We need the cover over the front of a 92 mm wide classroom robot car. Measured from the car's middle, forward negative, a grille 2.5 mm thick stands centred at y −90.75. Its upper edge has 10 mm tabs at x ±31, 2.5 mm high, and trapped M3 nuts at ±40.5 for screws from above. Behind, the windscreen's front face is at y −36.5; it is 2.5 mm thick, with slots 10.3 × 2.8 mm at x ±31 and 3.2 mm holes at ±40.5, through which M3 x 10 screws come forward.

Screws are tightened to 0.05 N m by pupils, who take the cover off often. It carries no load, but the car's nose does meet skirting boards. 1,000 a year.

A flat cover with all its joints at the edges suits laser-cut acrylic, 2.5 mm thick so that its rear tabs enter the windscreen's slots and end flush.

The rear screws run in the plane of the sheet, which is too thin to hold an M3 thread. Each gets a 3.2 mm slot, 8.5 mm deep, crossed by a 5.8 × 2.7 mm nut pocket that starts 2.3 mm from the edge. At 0.05 N m a screw pulls about 83 N. The nut bears on 2.3 × 2.5 mm of acrylic, so 14.5 MPa, and it can be undone often, since no thread in the plate wears.

At the front, slots with 0.3 mm play take the grille's tabs. The plate runs on to y −94, 2 mm past the grille, so its edge meets an obstacle before the grille does. That leaves a 1.85 mm strip ahead of the slots, which needs a bump test.

The model, in OpenSCAD:

```openscad
// Hood.

$fn = 96;

BODY_W = 92;
BODY_L = 188;
SHEET = 2.5;
SCREEN_Y = -36.5;  // front face of the windshield
LEDGE = 2;  // by which the flat plates overhang the upright ones
CORNER_R = 0.8;
TAB_W = 10;
TAB_X = 31;
TAB_PLAY = 0.3;
SCREW_X = 40.5;
SCREW_HOLE = 3.2;
NUT_AF = 5.5;
NUT_H = 2.4;
// screws tightened to 0.05 N m: 15 MPa on the acrylic under the nut
T_SLOT_L = 8.5;
NUT_SEAT = 2.3;
NUT_PLAY = 0.3;
END_Y = BODY_L / 2 - LEDGE - SHEET / 2;  // middle of grille and rear wall
SIDES = [-1, 1];

// Two places, left and right of the middle.
module pair(x, y = 0) {
    for (s = SIDES)
        translate([s * x, y])
            children();
}

module tabs(y) {
    pair(TAB_X, y)
        square([TAB_W, 2 * SHEET], center = true);
}

// Two screw slots with nut pockets, from the edge at that y into the plate.
module t_slots(edge, way) {
    pair(SCREW_X, edge) {
        square([SCREW_HOLE, 2 * T_SLOT_L], center = true);
        translate([0, way * (NUT_SEAT + (NUT_H + NUT_PLAY) / 2)])
            square([NUT_AF + NUT_PLAY, NUT_H + NUT_PLAY], center = true);
    }
}

// Slots for a plate's two tabs and holes for its two screws, at that y.
module mortises(y) {
    pair(TAB_X, y)
        square([TAB_W + TAB_PLAY, SHEET + TAB_PLAY], center = true);
    pair(SCREW_X, y)
        circle(SCREW_HOLE / 2);
}

// Plate with its two front corners rounded.
module plate() {
    hull() {
        pair(BODY_W / 2 - CORNER_R, -BODY_L / 2 + CORNER_R)
            circle(CORNER_R);
        translate([-BODY_W / 2, -BODY_L / 2 + CORNER_R])
            square([BODY_W, BODY_L / 2 + SCREEN_Y - CORNER_R]);
    }
}

module hood() {
    linear_extrude(SHEET)
        difference() {
            union() {
                plate();
                tabs(SCREEN_Y);
            }
            t_slots(SCREEN_Y, -1);
            mortises(-END_Y);
        }
}

hood();
```
